The fixed arm of a drop-down oven door's hinge carries the door's pivot in front of the oven frame and a guide pin for the check link behind it. Positions are from the pivot, backward and upward.

- Pivot: turns on a 6 mm rivet shoulder.
- Guide pin: 36 back, 58 up, a rivet with a 4 mm tail set in the arm.
- Oven rail: two 4.2 mm screws, 38 and 74 back, both 36 up.
- Frame: its front is 17 back. The arm goes in through a slot 11 wide, from 9 below the pivot to 77 above.
- The door bracket turns close beside one face, so nothing may stand out there.
- When somebody leans on the open door, the pivot is pushed back with 1,030 N and up with 500 N. The guide pin is pulled forward and down, 30 degrees below level, with 1,200 N.
- Warm and greasy.
- Two per cooker: 200,000 a year.

Everything lies in one plane and nothing may stand out, so a flat plate is the natural form. It also serves left and right alike. I stamp it from 2 mm S355 steel, then tumble and zinc-plate it.

The weakest place is the neck that carries the pivot. It is 14 mm high up to 13 mm behind the pivot. There, 500 N × 13 mm on a section modulus of 65 mm³ gives 100 MPa, and the 1,030 N thrust adds 37 MPa. That is well under the 355 MPa yield.

Behind the frame the plate widens to take in both screws and the guide pin. It is 73 mm high in all and passes the 86 mm slot. The part that carries the guide pin stays at least 24 mm behind the pivot, clear of the frame's sheet.

The pivot hole is 6.2 mm for free turning. The guide rivet's hole is 4.1 mm, since that rivet is set tight.

CAD program (CadQuery, mm):

```python
"""Hinge arm. y runs backward and z upward; the pivot is at y = 6, z = 366, not at the origin."""

import cadquery as cq

CLEAR_4 = 4.5
FRAME_Y = 23
PIVOT_Y = 6
PIVOT_Z = 366
HINGE_T = 2
SHOULDER_D, TAIL_D = 6, 4
GUIDE = (42, 424)
ARM_SCREWS = [(44, 402), (80, 402)]

(gy, gz), (sy, sz), r = GUIDE, ARM_SCREWS[1], 7
outline = [
    (PIVOT_Y, PIVOT_Z - r),
    (gy, PIVOT_Z - r),
    (sy + 9, sz - 10),
    (sy + 9, sz + 10),
    (gy + 10, gz + 8),
    (gy - 9, gz + 8),
    (gy - 12, PIVOT_Z + 20),
    (FRAME_Y - 4, PIVOT_Z + r),
    (PIVOT_Y, PIVOT_Z + r),
]
pivot_end = (
    cq.Workplane("YZ")
    .center(PIVOT_Y, PIVOT_Z)
    .circle(r)
    .extrude(HINGE_T / 2, both=True)
)
arm = (
    cq.Workplane("YZ")
    .polyline(outline)
    .close()
    .extrude(HINGE_T / 2, both=True)
    .edges("|X and (not <Y)")
    .fillet(5)
    .union(pivot_end)
)
arm = (
    arm.copyWorkplane(cq.Workplane("YZ", origin=(HINGE_T / 2, 0, 0)))
    .pushPoints([(PIVOT_Y, PIVOT_Z)])
    .hole(SHOULDER_D + 0.2)
    .pushPoints([GUIDE])
    .hole(TAIL_D + 0.1)
    .pushPoints(ARM_SCREWS)
    .hole(CLEAR_4)
)

result = arm
```
